- One shaft for five drives in a food machine: three cranks and two agitator couplings. 6,000 a year.
- Datum: z 0 on the inner face of the rear bearing.
- Two 6000 bearings, bore 10, pressed on at z -8 to 0 and z 30 to 38, with a gear between them, held by a 3 mm cross pin at z 15.
- A crank disc or coupling, bore 10, goes on last at the front, z 41 to 49, with a 3 mm cross pin at z 45. It must slide on by hand.
- Nothing may pass z 49, where a square bar drops into the coupling, or z -10, the rear plate's outer face.
- Worst torque 6.7 N m, on an agitator. Side load in work up to 155 N at z 52.5, on the press.
- Damp at the front end.

Five drives share this shaft, so it is sized for the worst of each. At 10 mm diameter, less the 3 mm cross hole, 6.7 N m gives about 47 MPa in torsion. The press's 155 N acts 18.5 mm in front of the front bearing's middle and gives 29 MPa in bending. Both are low for stainless 303, which also stands the damp. The torque loads each side of a cross pin with 6.7/0.010 = 670 N.

The shaft is 58 mm long, from z -9 to z 49. It ends flush with the disc, so the coupling's slot stays free, and 1 mm inside the rear plate's face.

Two diameters are ground. Up to z 39 it measures 10.01 mm, where the bearings are pressed on. Beyond that it is 9.98, so the bearing passes freely on its way in and the disc slides on by hand.

The ends are turned with 0.5 mm chamfers. Both cross holes are drilled in line, so gear and disc keep a fixed angle.

CAD program (FreeCAD, mm):

```python
"""Crank shaft."""

import FreeCAD as App
import Part
from FreeCAD import Vector

SEAT_D = 10.01
NOSE_D = 9.98
CROSS_PIN = 3
PLATE_T = 10
GAP = 30


def turned(points):
    """A round piece from half its section: corners (radius, z)."""
    corners = [Vector(r, 0, z) for r, z in points]
    face = Part.Face(Part.makePolygon(corners + corners[:1]))
    return face.revolve(Vector(0, 0, 0), Vector(0, 0, 1), 360)


def cross_hole(z, d=CROSS_PIN):
    return Part.makeCylinder(d / 2, 50, Vector(-25, 0, z), Vector(1, 0, 0))


def rod(d, z0, z1, edge=0.5):
    return [(0, z0), (d / 2 - edge, z0), (d / 2, z0 + edge), (d / 2, z1 - edge), (d / 2 - edge, z1), (0, z1)]


SHAFT_START, DISC_Z, DISC_T = 1 - PLATE_T, GAP + PLATE_T + 1, 8
SEAT_END = GAP - SHAFT_START
SHAFT_END = DISC_Z + DISC_T

p = turned(rod(SEAT_D, SHAFT_START, SEAT_END))
p = p.fuse(turned(rod(NOSE_D, 0, SHAFT_END))).removeSplitter()
p = p.cut(cross_hole(DISC_Z + DISC_T / 2))
p = p.cut(cross_hole(GAP / 2))

result = p
Part.show(result)
```
